The drive that turns a robot's head stands upright on top of the trunk's frame, over a gap 44 mm wide between two flat lands, each 40 mm deep from front to back, and something has to bridge that gap. Seen from the drive's axis, the lands begin 22 mm to each side; the drive is 40 mm in diameter, with four M3 threads in its underside on a 32 mm circle at 45 degrees, a 7 mm cable bore in the middle and a socket 12 mm wide centred 13 mm behind it, and both must stay open from below. Turning and nodding each load the joint with up to 14 N m; 2,000 a year, used indoors.

A flat plate is the lowest bridge. At 44 x 72 mm it reaches 14 mm onto each land, where two M4 screws a side hold it, 30 mm to the left and right of the axis.

Nodding is the harder load, since it twists the plate across the gap. Each side passes half of the 14 N m: 3 x 7,000 / (44 x 4²) = 30 MPa at 4 mm thickness. Ordinary 6061-T6 bears that easily. The 4 mm also lets the drive's four M3 screws be countersunk from below.

One window of 24 x 13 mm, set toward the rear, opens both the socket and the cable bore, so the plug goes in after the drive is screwed down. The piece is milled on both faces, as it rests on the frame with one and carries the drive on the other.

The model, in build123d:

```python
"""Neck plate. The z axis is the drive's, x points forward and y to the left; z = 0 lies 364 mm below the lands."""

import math
from collections import namedtuple
from build123d import *

X, Y, Z = Vector(1, 0, 0), Vector(0, 1, 0), Vector(0, 0, 1)
ADD = Mode.ADD
CUT = Mode.SUBTRACT


def outline(*corners):
    """A polygon of (u, v) or (u, v, corner radius)."""
    points, ends = [Vector(c[0], c[1]) for c in corners], []
    for i, (p, c) in enumerate(zip(points, corners)):
        r = c[2] if len(c) > 2 else 0
        a, b = (points[i - 1] - p).normalized(), (points[(i + 1) % len(points)] - p).normalized()
        half = math.radians(a.get_angle(b)) / 2
        ends.append((p + a * (r / math.tan(half)), p + (a + b).normalized() * (r / math.sin(half) - r), p + b * (r / math.tan(half))) if r else (p,))
    return joined(ends)


def joined(ends):
    """The face inside corners (one point) and arcs (three points), with straight lines between them."""
    edges = []
    for here, following in zip(ends, ends[1:] + ends[:1]):
        if len(here) == 3:
            edges.append(Edge.make_three_point_arc(*here))
        if (following[0] - here[-1]).length > 1e-6:
            edges.append(Edge.make_line(here[-1], following[0]))
    return Face(Wire(edges))


def rect(u0, u1, v0, v1, r=0):
    return outline((u0, v0, r), (u1, v0, r), (u1, v1, r), (u0, v1, r))


def polar(r, angle, u=0, v=0):
    return u + r * math.cos(math.radians(angle)), v + r * math.sin(math.radians(angle))


def ring_of(circle, count, start=None):
    start = 180 / count if start is None else start
    return [polar(circle / 2, start + 360 * i / count) for i in range(count)]


def prism(axis, a, b, face):
    """The outline drawn out from a to b along x (u, v are y, z), y (x, z) or z (x, y)."""
    plane, way = {"x": (Plane.YZ, X), "y": (Plane.XZ, Y), "z": (Plane.XY, Z)}[axis]
    return Solid.extrude(face.moved(Pos(way * a) * plane.location), way * (b - a))


def pad(axis, a, b, *faces, mode=ADD):
    add([prism(axis, a, b, face) for face in faces], mode=mode)


def pocket(axis, a, b, *faces):
    pad(axis, a, b, *faces, mode=CUT)


def seat(at, way, across=None):
    """A place with its z along way, and its x across."""
    return Plane(origin=at, z_dir=way, x_dir=across or (Y if abs(way.X) > 0.9 else X)).location


def spun(profile, at=Location()):
    """A profile of (radius, z) or (radius, z, corner radius), revolved about z."""
    return Solid.revolve(outline(*profile).moved(Plane.XZ.location), 360, Axis.Z).moved(at)


def rod(d, z0, z1, at=Location()):
    return Solid.make_cylinder(d / 2, abs(z1 - z0), Plane.XY.offset(min(z0, z1))).moved(at)


def drill(places, d, z0, z1):
    add([rod(d, z0, z1, place) for place in places], mode=CUT)


CLEAR = {2: 2.4, 2.5: 2.9, 3: 3.4, 4: 4.5, 5: 5.5, 6: 6.6}
COUNTERBORE = {2.5: 5.2, 3: 6.4, 4: 8.2, 5: 10.2, 6: 11}
Screws = namedtuple("Screws", "head d length grip places")  # places: under each head, z out of the work


def screws(head, d, length, grip, way, *points):
    return Screws(head, d, length, grip, [seat(point, way) for point in points])


def passing(row, sunk=0):
    """Clearance holes for a row of screws, with counterbores that reach sunk above the seats."""
    drill(row.places, CLEAR[row.d], sunk, -row.grip)
    if row.head == "Countersunk":
        add([spun([(0, 0), (1.12 * row.d, 0), (0, -1.12 * row.d)], place) for place in row.places], mode=CUT)
    elif sunk:
        drill(row.places, COUNTERBORE[row.d], 0, sunk)


MINI_REAR_HOLES = ring_of(32, 4)


def mini_rear_screws(at, grip=4, length=8):
    return Screws("Countersunk", 3, length, grip, [at * seat((u, v, -grip), -Z) for u, v in MINI_REAR_HOLES])


FRAME_TOP = 364
NECK_PLATE = 4
NECK_SCREWS = screws("Button", 4, 12, NECK_PLATE, Z, *[(x, y, FRAME_TOP + NECK_PLATE) for x in (12, -12) for y in (30, -30)])
NECK_YAW_AT = seat((0, 0, FRAME_TOP + NECK_PLATE), Z, -Y)

with BuildPart() as plate:
    pad("z", FRAME_TOP, FRAME_TOP + NECK_PLATE, rect(-22, 22, -36, 36, 8))
    pocket("z", FRAME_TOP, FRAME_TOP + NECK_PLATE, rect(-18, 6, -6.5, 6.5, 3))
    passing(mini_rear_screws(NECK_YAW_AT))
    passing(NECK_SCREWS)

result = plate.part
```
